- A fixed axle with a free-running wheel at each end, used for road wheels, top rollers and idlers alike.
- Datum: mid-length; everything repeats on both sides.
- Boss that holds it: 35.00 mm bore, from 0 to 30 mm.
- Each wheel: two taper roller bearings, 25 mm bore, whose outer faces lie at 47 and 83.5 mm. Their inner rings must slide on by hand and be clamped endwise.
- A lip seal for a 35 mm shaft runs from 37 to 44 mm.
- Worst loads: 11 kN radially on one wheel, centred at 65.5 mm; or 2.8 kN along the axle, applied 115 mm from its axis.
- Mud and grit reach the seals.
- 1,200 a year.

Everything on this axle is round and concentric, so it is turned from C45 bar and ground between its own centres. The side load governs: 2,800 × 115 = 322 N·m on the 25 mm journal, or 210 MPa. That acts at the shoulder at 47 mm, where a sharp corner would start a fatigue crack. Each of these two corners therefore has a 0.8 mm fillet; the bearing's own corner, 1 mm at least, clears it.

The middle is 35.04 mm for a press fit, up to a 39 mm collar that sets its place. The seal lands are 34.95 mm, so the leading one passes through the boss without scraping. They are induction hardened against grit, and a 25 degree lead-in protects the lips.

The journals are 24.987 mm, so the bearings slide on by hand. Each ends 0.5 mm inside the outer bearing's face; a washer and M10 bolt therefore clamp the rings, not the axle's end.

The part in CadQuery (millimetres):

```python
"""Axle."""

import math
import cadquery as cq

LEAD_IN = 0.8
BEARING_BORE = 25
BEARING_W = 16.25
SEAL_BORE = 35
HUB_X = 37
HUB_RIB_W = 4
SEAT_FROM = 10  # from the hub's inner face to the back of the first cone
HUB_RIB_FROM = SEAT_FROM + BEARING_W
SEAT_TO = HUB_RIB_FROM + HUB_RIB_W + BEARING_W
BOSS_BORE = SEAL_BORE
BOSS_L = 60
AXLE_SEAT_D, AXLE_LAND_D, AXLE_JOURNAL_D = BOSS_BORE + 0.04, SEAL_BORE - 0.05, BEARING_BORE - 0.013  # press fit, seal land, g6: the standing cones slide on
SEAL_LEAD_D, SEAL_LEAD_ANGLE = 32, 25  # the lead-in that ISO 6194 asks for a 35 shaft
SEAL_LEAD_L = (AXLE_LAND_D - SEAL_LEAD_D) / 2 / math.tan(math.radians(SEAL_LEAD_ANGLE))
AXLE_COLLAR_D, AXLE_COLLAR_W = 39, 4
AXLE_SHOULDER = HUB_X + SEAT_FROM
AXLE_FILLET = 0.8  # at the journal's shoulder; the cone's own corner, 1 mm at least, clears it
AXLE_END = HUB_X + SEAT_TO - 0.5  # short of the outer cone's back, so that the bolt clamps cones and spacer
END_BOLT = 10
END_THREAD_L = 20
END_DRILL_D = 8.5
END_DRILL_L = 25
CENTRE_D = 12  # mouth of the 60 degree centre that leads into each end thread


def end_hole(end):
    """A blind M10 hole down from z = end, with its centre and the drill's point."""
    point, mouth = END_DRILL_D / 2 * math.tan(math.radians(20)), (CENTRE_D - END_BOLT) / 2 / math.tan(math.radians(30))
    return (
        cq.Workplane("XZ")
        .polyline([
            (0, end),
            (0, end - END_DRILL_L - point),
            (END_DRILL_D / 2, end - END_DRILL_L),
            (END_DRILL_D / 2, end - END_THREAD_L),
            (END_BOLT / 2, end - END_THREAD_L),
            (END_BOLT / 2, end - mouth),
            (CENTRE_D / 2, end),
        ])
        .close()
        .revolve(360, (0, 0, 0), (0, 1, 0))
    )


# seats for 30205 cones
journal = cq.Workplane("XY").circle(AXLE_JOURNAL_D / 2).extrude(AXLE_END, both=True).edges("%CIRCLE").chamfer(LEAD_IN)

land = (
    cq.Workplane("XZ")
    .polyline([
        (0, -AXLE_SHOULDER),
        (SEAL_LEAD_D / 2, -AXLE_SHOULDER),
        (AXLE_LAND_D / 2, -AXLE_SHOULDER + SEAL_LEAD_L),
        (AXLE_LAND_D / 2, AXLE_SHOULDER - SEAL_LEAD_L),
        (SEAL_LEAD_D / 2, AXLE_SHOULDER),
        (0, AXLE_SHOULDER),
    ])
    .close()
    .revolve(360, (0, 0, 0), (0, 1, 0))
)

axle = (
    journal.union(land)
    .edges("%CIRCLE")
    .filter(lambda e: abs(abs(e.Center().z) - AXLE_SHOULDER) < 0.01 and abs(e.radius() - AXLE_JOURNAL_D / 2) < 0.01)
    .fillet(AXLE_FILLET)
)

seat = cq.Workplane("XY").circle(AXLE_SEAT_D / 2).extrude(BOSS_L / 2, both=True)
collar = cq.Workplane("XY", origin=(0, 0, BOSS_L / 2)).circle(AXLE_COLLAR_D / 2).extrude(AXLE_COLLAR_W)
axle = axle.union(seat).union(collar)

hole = end_hole(AXLE_END)
result = axle.cut(hole).cut(hole.mirror("XY"))
```
